A camera tower stands on two flat, hollow legs. Design the wall that runs round the inside of a leg's edge and holds its two faces apart. We need 40 a year.

The leg's outline, as y and z from the cart's front and the floor, runs (1583, 1075), (1308, 1075), (877, 449), (416, 449), (416, 114), (1177, 114), (1583, 738), with R40 corners. It stays open between the last point and the first.

An 8 mm edging with a 0.1 mm glue gap takes the outermost 8.1 mm. The inner and outer faces are 2 mm steel sheets, 23 mm apart. At y = 745 an M12 castor stem comes up through the lower edge into a 23 × 40 × 30 mm threaded steel block that stands on your part. It carries up to 1.5 kN.

The wall follows a line 8.1 mm inside the outline, so the edging can be bonded to it all round. It is a single strip of DC01, 2 mm thick and 23 mm wide, the distance between the faces. Cutting this ring from 23 mm plate would waste nearly all of the plate.

The strip is laser-cut flat, with the castor's hole already in it, and rolled at its five corners. Its outer face gets R31.9 at the four outward corners and R48.1 at the inward one at y = 877, so the glue gap stays even. DC01 is soft enough for these bends and welds to both faces.

The hole is Ø12.5 for the M12 stem. The thin strip doesn't carry the castor alone: the block is welded to it and to the inner face, which takes the 1.5 kN in its own plane.

The model, in build123d:

```python
"""Leg rim."""

from math import copysign
from typing import NamedTuple
from build123d import *

SKIN = 2
LEG_IN = 408
LEG_OUT = 435
LEG_PLATE_T = 2
EDGING_T = 8
GLUE_GAP = 0.1
LEG_TOE, LEG_LOW, LEG_TOE_TOP, LEG_KNEE, LEG_HEEL = 416, 114, 449, 877, 1177
LEG_SHOULDER, LEG_TOP, LEG_WRAP, LEG_REAR, LEG_REAR_R, LEG_R = 1308, 1075, 738, 1643, 60, 40
LEG_BEND = LEG_REAR - LEG_REAR_R
LEG_CASTOR_Y = 745
PITCH = {2: 0.4, 3: 0.5, 4: 0.7, 5: 0.8, 6: 1, 8: 1.25, 10: 1.5, 12: 1.75, 20: 2.5}


def outline(*points, plane=Plane.XY):
    """A closed outline through the points; a third number rounds that corner."""
    with BuildSketch(plane) as sketch:
        with BuildLine():
            FilletPolyline(*[p[:2] for p in points], radius=[p[2] if len(p) > 2 else 0 for p in points], close=True)
        make_face()
    return sketch.sketch


def strip(t, *points, plane=Plane.XY):
    """The section of a bent sheet: one face runs through the points, and the metal lies to its left."""
    corners = [Vector(*p[:2]) for p in points]
    ways = [(b - a).normalized() for a, b in zip(corners, corners[1:])]
    far = []
    for k, point in enumerate(points):
        a, b = ways[max(k - 1, 0)], ways[min(k, len(ways) - 1)]
        corner = corners[k] + Vector(-(a + b).Y, (a + b).X) * (t / (1 + a.dot(b)))
        far.append((corner.X, corner.Y, point[2] - copysign(t, a.cross(b).Z) if len(point) > 2 else 0))
    return outline(*points, *far[::-1], plane=plane)


class Drilling(NamedTuple):
    """A hole that goes down the -z of its place. A blind one ends in the drill's point, `spare` deeper."""
    place: Location
    d: float
    depth: float
    kind: str = "plain"
    spare: float = 0
    sink: float = 0
    fine: float = 0  # the pitch of a fine thread

    @property
    def core(self):
        return round(self.d - (self.fine or PITCH[self.d]), 1) if self.kind == "tapped" else self.d - 0.2 * (self.kind == "reamed")


def plain(places, d, depth):
    return [Drilling(place, d, depth) for place in places]


def drill(holes):
    """Cuts the holes from the piece being built."""
    cutters = []
    for h in holes:
        mouth = [(h.sink + 0.4, 0.2), (h.d, (h.d - h.sink) / 2)] if h.sink else [(h.d, 0.2)]
        floor = h.depth + h.spare
        point = [(h.core, -h.depth), (h.core, -floor), (0, -floor - 0.3 * h.core)] if h.spare else [(0, -h.depth)]
        wire = Wire.make_polygon([(d / 2, 0, z) for d, z in [(0, 0.2), *mouth, (h.d, -h.depth), *point]])
        cutters.append(h.place * Solid.revolve(Face(wire), 360, Axis.Z))
    add(cutters, mode=Mode.SUBTRACT)


SIDE = Plane.YZ
LEG_EDGE = (
    (LEG_BEND, LEG_TOP), (LEG_SHOULDER, LEG_TOP, LEG_R), (LEG_KNEE, LEG_TOE_TOP, LEG_R), (LEG_TOE, LEG_TOE_TOP, LEG_R),
    (LEG_TOE, LEG_LOW, LEG_R), (LEG_HEEL, LEG_LOW, LEG_R), (LEG_BEND, LEG_WRAP),
)
LEG_RIM_W = LEG_OUT - SKIN - LEG_IN - LEG_PLATE_T
LEG_NUT_Z = LEG_LOW + EDGING_T + GLUE_GAP + SKIN


def leg_border(more=0):
    """What the edging takes of a leg's outline."""
    return strip(EDGING_T + GLUE_GAP + more, *LEG_EDGE, plane=SIDE)


with BuildPart() as rim:
    extrude(leg_border(SKIN), amount=LEG_RIM_W)
    extrude(leg_border(), amount=LEG_RIM_W, mode=Mode.SUBTRACT)
    drill(plain([Pos(LEG_RIM_W / 2, LEG_CASTOR_Y, LEG_NUT_Z)], 12.5, SKIN))

result = rim.part
```
